A magnet unit sits on the round neck of a vacuum gauge, and a sliding clip must lock it there, pull it down onto its shoulder, and let go after half a turn of one M4 screw. Radii are from the neck's axis: the neck is 29.9 mm across with a groove 28.2 mm across and 3.2 mm high; above the clip, the unit has a 12.2 mm wide radial channel with a raised heel from 25.5 to 27 mm, level with the groove's upper flank; the screw goes up into the unit at 21.5 mm; and two 2 mm spring pins, pressed into the clip 23.2 mm out along the channel and 4 mm either side of its centre line, take 2.7 N in all from return springs that push it 1.5 mm outward. Even then it must stay within 31.7 mm radius; it works in room air, and 500 are needed yearly.

The clip works as a strap clamp: heel at one end, groove flank at the other, screw between. With the neck contact at about 14.5 mm, the flank takes (25.5 - 21.5) / 11 = 4/11 of the screw's force, and that share pulls the magnet down.

The clip is weakest between slot and pin holes, where 4.9 mm of width is left. At 1 kN of screw force, 636 N at the heel x 2.9 mm / 5.1 mm³ = about 360 MPa. Soft stainless would yield, so I use hard-rolled 301 strip, 2.5 mm thick, which enters the groove with 0.7 mm to spare. A flat outline suits laser cutting; the two pin holes are drilled for the press fit.

The inner end is an arc of 14.1 mm radius that follows the groove's floor and engages 0.85 mm. The slot, 4.5 mm wide and 6 mm long, allows the 1.5 mm of travel with the screw still in place, so the clip clears the neck and no piece comes loose. At 12 mm wide it slides in the channel with 0.1 mm each side.

CAD program (CadQuery, mm):

```python
"""Clip. A strap clamp: pushed into the neck's groove, it bridges from the plate's heel to the groove's upper flank,
so the lock screw draws the plate onto the shoulder. Two springs throw it back when the screw is loosened."""

import cadquery as cq

M4_CLEAR = 4.5
LOCK_GROOVE_D = 28.2
CLIP_W = 12
CLIP_T = 2.5
CLIP_OUT = 27
CLIP_CORNER = 0.8
LOCK_R = 21.5
CLIP_TRAVEL = 1.5
GUIDE_D = 2
GUIDE_X = 23.2
GUIDE_Y = 4
GUIDE_SIDES = (-GUIDE_Y, GUIDE_Y)

groove = cq.Workplane("XY").circle(LOCK_GROOVE_D / 2).extrude(CLIP_T)

clip = (
    cq.Workplane("XY")
    .box(CLIP_OUT, CLIP_W, CLIP_T, centered=(False, True, False))
    .cut(groove)
    .edges("|Z")
    .fillet(CLIP_CORNER)
    .faces(">Z")
    .workplane(origin=(0, 0, CLIP_T))
    .pushPoints([(LOCK_R - CLIP_TRAVEL / 2, 0)])
    .slot2D(CLIP_TRAVEL + M4_CLEAR, M4_CLEAR)
    .cutThruAll()
    .pushPoints([(GUIDE_X, y) for y in GUIDE_SIDES])
    .hole(GUIDE_D)
)

result = clip
```
